The brush guard under a robot vacuum swings open for cleaning. Two equal latches at its rear edge hold it shut. Design the latch.

Measured from the guard's underside (up) and the front face of the latch's socket (to the rear):

- Socket in the guard: a slot 7.1 mm wide and 1.6 mm long, open from 1.2 to 5.6 mm up. Below that it widens to 8.2 mm.
- Catch on the head: a ledge that starts 7.9 mm to the rear, its top 7.5 mm up, 3 mm deep.
- The floor is 4.5 mm below; keep 2 mm from it.
- Each latch carries 5 N when the robot is lifted.
- The guard must click shut by itself and open with a finger from below, at less than 10 N.
- Fitted by hand without tools or loose parts; opened weekly for years, among hair and grit.

600,000 a year.

Spring, hook, finger tab and fixing are one acetal moulding, because acetal bends often without tiring and slides over the catch.

The latch is a U standing upside down, 9 mm wide and 1.5 mm thick. The path over the arch gives the spring length that the short distance between socket and catch wouldn't. The hook overlaps the ledge by 0.7 mm. I estimate about 5 N to clear it, still to be tested. The moment at the arch is then 5 N × 10 mm, and the stress 50 / (9 × 1.5² / 6) = 15 MPa, which acetal bears for years.

The hook's sloping upper side lets it click shut by itself. Below the hook the leg runs on to a finger tab, whose lowest point is 2.2 mm below the guard, 2.3 mm above the floor.

The front leg ends in a 7 mm tang. Two slits leave a springy prong on each side, with a 0.45 mm barb that snaps out in the socket's wider part. The mould parts in the latch's middle plane, and two blades form the slits.

The model, in CadQuery:

```python
"""Guard latch, drawn in side view: x runs to the rear, y up from the floor, z across.

The guard's underside lies at y = 4.5 (GUARD_Z), the front face of the socket at x = 63.4 (LATCH_Y).
"""

import cadquery as cq

SIDES = (1, -1)  # left, right
GUARD_Z = 4.5
GUARD_TOP = 6.5
LATCH_W = 9
LATCH_Y = 63.4
LATCH_CATCH_Z = 12

CATCH_Y = LATCH_Y + 7.9
LATCH_T = 1.5
LATCH_DRAFT = 0.55
TANG_W, TANG_TOP, BARB_Z, BARB, TANG_SLIT_X = LATCH_W - 2, GUARD_TOP + 3.6, GUARD_Z + 1.2, 0.45, 1.85
LATCH_BEND = ((LATCH_Y + CATCH_Y - 0.5) / 2, 19)

(y, z), r = LATCH_BEND, LATCH_BEND[0] - LATCH_Y
seat, leg, half = TANG_TOP, y + r, TANG_W / 2

# bent strip: front plate, bend and rear leg
strip = (
    cq.Workplane("XY")
    .moveTo(y - r, seat)
    .lineTo(y - r + LATCH_T, seat)
    .lineTo(y - r + LATCH_T, z)
    .threePointArc((y, z + r - LATCH_T), (leg - LATCH_T, z))
    .lineTo(leg - LATCH_T, GUARD_Z + 1.1)
    .lineTo(leg, GUARD_Z + 1.1)
    .lineTo(leg, z)
    .threePointArc((y, z + r), (y - r, z))
    .close()
    .extrude(LATCH_W / 2, taper=LATCH_DRAFT)
)

# curved foot, its upper end buried in the leg
foot = (
    cq.Workplane("XY")
    .moveTo(leg - LATCH_T, GUARD_Z + 2.5)
    .lineTo(leg - LATCH_T, GUARD_Z + 1.0244)
    .tangentArcPoint((leg + 3.2, GUARD_Z - 1.8), relative=False)
    .lineTo(leg + 3.2, GUARD_Z - 0.3)
    .threePointArc((leg + 0.5, GUARD_Z + 0.1), (leg - 0.0064, GUARD_Z + 1.4632))
    .close()
    .extrude(LATCH_W / 2, taper=LATCH_DRAFT)
)

# catch, its root buried in the leg
catch = (
    cq.Workplane("XY")
    .polyline([
        (leg - 0.6, LATCH_CATCH_Z),
        (CATCH_Y + 0.7, LATCH_CATCH_Z),
        (CATCH_Y + 0.7, LATCH_CATCH_Z + 0.5),
        (leg - 0.6, LATCH_CATCH_Z + 4.85),
    ])
    .close()
    .extrude(LATCH_W / 2, taper=LATCH_DRAFT)
)

latch = strip.union(foot).union(catch)
latch = latch.union(latch.mirror("XY"))

# barbed tang, snapped into the guard
edge = [
    (GUARD_Z, half - 0.2),
    (BARB_Z - 0.3, half + BARB),
    (BARB_Z - 0.05, half + BARB),
    (BARB_Z - 0.05, half),
    (seat + 0.3, half),
]
tang = (
    cq.Workplane("YZ", origin=(LATCH_Y, 0, 0))
    .polyline(edge + [(up, -side) for up, side in edge[::-1]])
    .close()
    .extrude(LATCH_T)
)

# They leave a springy prong on each side of the latch's tang.
tang_slits = (
    cq.Workplane("YZ", origin=(LATCH_Y - 0.5, 0, 0))
    .pushPoints([((GUARD_Z + TANG_TOP) / 2, way * TANG_SLIT_X) for way in SIDES])
    .rect(TANG_TOP - GUARD_Z, 0.9)
    .extrude(LATCH_T + 1)
)

result = latch.union(tang).cut(tang_slits)
```
